The forearm of a desktop robot arm is a lever with three parallel pivots in one line: the elbow at 0, a tail at −35 mm where a rod drives it, and the wrist at +80 mm.

It works in a narrow space at the elbow. Measured left from the arm's centre plane, a rocker's flat face is at y = −7.3 and a fork's wall at y = 0.3. The elbow pivot is a 4 mm brass tube. At the tail an M4 pan-head screw, head 8 × 3.1 mm, holds the rod on the left; as the forearm swings, the tail passes right across the rocker. At the wrist the forearm's end lies between two prongs 7.6 mm apart, on an M4 screw that stands still.

The rod pushes with up to 10 N, and the servo behind it stalls at 0.18 N m at the elbow. Every gram here is carried by the motors. 100 a year.

With 7.6 mm of room and 0.3 mm wanted on each side, the forearm is 7 mm thick. I print it flat in PLA, which lays the layers along the lever.

To save weight, pockets 4.6 mm deep are sunk from the left, on both sides of the elbow. A 2.4 mm web and 1.8 mm flanges remain. Just ahead of the elbow, where it is about 12 mm high, this channel has a section modulus of about 130 mm³, so full stall torque makes 1.4 MPa. From there it tapers to a nose of 4.5 mm radius. The three pivots stay solid.

The tail screw's head can't stand out towards the rocker, so it lies in a recess 8.4 mm across and 3.4 mm deep, which leaves 3.6 mm of material under it. The elbow is reamed to 4.03 mm because play there swings the hand most; tail and wrist are drilled to 4.1 mm. One jig serves all three holes.

The model, in build123d:

```python
"""Forearm."""

from math import acos, atan2, cos, degrees, hypot, radians, sin
from build123d import *

Y = Vector(0, 1, 0)
LOW = (Align.CENTER, Align.CENTER, Align.MIN)
LINK = 80  # upper arm, forearm and the three rods
CRANK = 35  # crank and forearm tail
PLAY = 0.3  # between printed faces that pass each other
LEAD_IN = 0.4
EDGE = 0.6  # broken edge of a print
SOFT_EDGE = 0.8  # rounded edge of a print
PIVOT_D = 4.1  # drilled, for an M4 screw; with this play the gripper stays level within 3 degrees
TUBE_SEAT = 4.03  # reamed, for a 4 mm tube; shoulder and elbow then let the tool rock 2 mm to either side
FORE_Y = (-7, 0)
TAIL_R, BELLY, BELLY_R, NOSE_R = 5.7, (5, -1), 6.3, 4.5
FORE_FLANGE, FORE_POCKET = 1.8, 4.6
FORE_POCKETS_X = ((-28, -6.5), (9, 73))
HEAD_SINK_D, HEAD_SINK = 8.4, 3.4  # takes an M4 pan head, end play included


def polar(r, angle):
    return r * cos(radians(angle)), r * sin(radians(angle))


def side(y):
    """The sketch plane at y, with x forward and z up. A positive extrusion runs to the right."""
    return Plane.XZ.offset(-y)


def bar_outline(*circles):
    """The outline drawn taut round circles (x, y, r), given anticlockwise."""
    spans = []
    for (x0, y0, r0), (x1, y1, r1) in zip(circles, circles[1:] + circles[:1]):
        out = degrees(atan2(y1 - y0, x1 - x0) - acos((r0 - r1) / hypot(x1 - x0, y1 - y0)))
        spans.append((Vector(x0, y0) + Vector(polar(r0, out)), Vector(x1, y1) + Vector(polar(r1, out))))
    with BuildSketch() as outline:
        with BuildLine():
            for (start, end), (following, _) in zip(spans, spans[1:] + spans[:1]):
                Line(start, end)
                TangentArc(end, following, tangent=end - start)
        make_face()
    return outline.sketch


def bore(start, way, length, d, lead_in=LEAD_IN):
    """Cuts a hole from start along way, with a lead-in at each end."""
    for point, inward in ((Vector(start), way), (Vector(start) + way * length, -way)):
        with Locations(Plane(point, z_dir=inward)):
            Cylinder(d / 2, length, align=LOW, mode=Mode.SUBTRACT)
            Cone(d / 2 + lead_in, d / 2, lead_in, align=LOW, mode=Mode.SUBTRACT)


def cross_bore(x, z, span, d):
    """Cuts a hole across the arm, between two y."""
    bore((x, span[0], z), Y, span[1] - span[0], d)


def rim(part, axis, *ends):
    """The outer edges of a part's first (0) or last (-1) faces along an axis."""
    levels = part.faces().filter_by(axis).group_by(axis)
    return [edge for end in ends for face in levels[end] for edge in face.outer_wire().edges()]


right, left = FORE_Y
circles = ((-CRANK, 0, TAIL_R), (*BELLY, BELLY_R), (LINK, 0, NOSE_R))
with BuildPart() as forearm:
    extrude(side(left) * bar_outline(*circles), amount=left - right)
    chamfer(rim(forearm, Axis.Y, 0, -1), EDGE)
    with BuildSketch(side(left)):
        for start, stop in FORE_POCKETS_X:
            with Locations(((start + stop) / 2, 0)):
                Rectangle(stop - start, 4 * BELLY_R)
        add(bar_outline(*[(x, z, r - FORE_FLANGE) for x, z, r in circles]), mode=Mode.INTERSECT)
        fillet(vertices(), 1.5)
    extrude(amount=FORE_POCKET, mode=Mode.SUBTRACT)
    levels = forearm.faces().filter_by(Axis.Y).group_by(Axis.Y)
    fillet(levels[1].edges(), SOFT_EDGE)
    chamfer([edge for mouth in forearm.faces().sort_by(Axis.Y)[-1].inner_wires() for edge in mouth.edges()], PLAY)
    # The tail screw's head is sunk, to pass the rocker
    with Locations(Plane((-CRANK, right, 0), z_dir=-Y)):
        Hole(HEAD_SINK_D / 2, HEAD_SINK)
    cross_bore(-CRANK, 0, (right + HEAD_SINK, left), PIVOT_D)
    cross_bore(0, 0, FORE_Y, TUBE_SEAT)
    cross_bore(LINK, 0, FORE_Y, PIVOT_D)

result = forearm.part
```
